Closes the top of the jaw case in a hand rivet gun, and comes out when the user cleans the jaws.

Measured from the case's top face, which is 17.5 mm across:
- The case is tapped M10 x 1, 7.5 mm deep.
- A coil spring, 8 mm outside and 6.8 mm inside, needs its seat 5.5 mm down. It presses with 7 N, the only working load.
- A tube 6 mm in diameter slides on the axis and must be guided. Its end moves between 4.2 mm below the face and 1.1 mm above it. Spent rivet stems leave through it, upwards.
- 4.2 mm above the face is the top of the tool's housing at full stroke; stay below it.

The user has only a flat blade, 10 mm wide and 1.5 mm thick. The case shakes with every breaking rivet. 50,000 a year.

With 7 N to hold, strength isn't the question; room for the tube is. A bore of 6.3 mm guides the 6 mm tube and lets the stems out. The 5.5 mm shank ends in a flat ring that seats the spring.

The head is 14 mm across and 3.2 mm high, so it stays below the housing's top. It is tightened on the case's face, and a relief 8.5 mm in diameter and 1.5 mm wide under it lets it seat fully. That leaves a 1.1 mm wall around the bore, which only has to take the tightening.

The slot is 1.8 mm wide and 1.5 mm deep, right across the head. The 10 mm blade spans the bore and bears on both sides of it. The screw is cold headed from 23MnB4, slotted, thread rolled, drilled through, then hardened so that the slot survives repeated use.

The part in OpenSCAD (millimetres):

```openscad
// Retaining screw. It closes the case and backs the jaw spring; the pull doesn't pass through it.

$fn = 96;

// M10 x 1
SCREW_D = 10;
SCREW_LEN = 5.5;
SCREW_RELIEF = [8.5, 1.5];  // diameter, length
SCREW_HEAD = [14, 3.2];     // diameter, height
SCREW_BORE = 6.3;
SCREW_SLOT = [1.8, 1.5];    // width, depth

eps = 0.01;

// cylinder on z = 0 with its top edge chamfered by c
module chamfered_cylinder(d, h, c) {
    rotate_extrude()
        polygon([[0, 0], [d / 2, 0], [d / 2, h - c], [d / 2 - c, h], [0, h]]);
}

// a flat head with a broken edge
module head() {
    chamfered_cylinder(SCREW_HEAD[0], SCREW_HEAD[1], 0.4);
}

// a groove to end the thread so that its shoulder seats
module relief() {
    translate([0, 0, -SCREW_RELIEF[1] - eps])
        cylinder(d = SCREW_RELIEF[0], h = SCREW_RELIEF[1] + 2 * eps);
}

module shank() {
    translate([0, 0, -SCREW_RELIEF[1]])
        mirror([0, 0, 1])
            chamfered_cylinder(SCREW_D, SCREW_LEN - SCREW_RELIEF[1], 0.5);
}

// slot for the wrench's blade
module slot() {
    translate([0, 0, SCREW_HEAD[1]])
        cube([2 * SCREW_HEAD[0], SCREW_SLOT[0], 2 * SCREW_SLOT[1]], center = true);
}

module screw() {
    difference() {
        union() {
            head();
            relief();
            shank();
        }
        translate([0, 0, -SCREW_LEN - eps])
            cylinder(d = SCREW_BORE, h = SCREW_LEN + SCREW_HEAD[1] + 2 * eps);
        slot();
    }
}

screw();
```
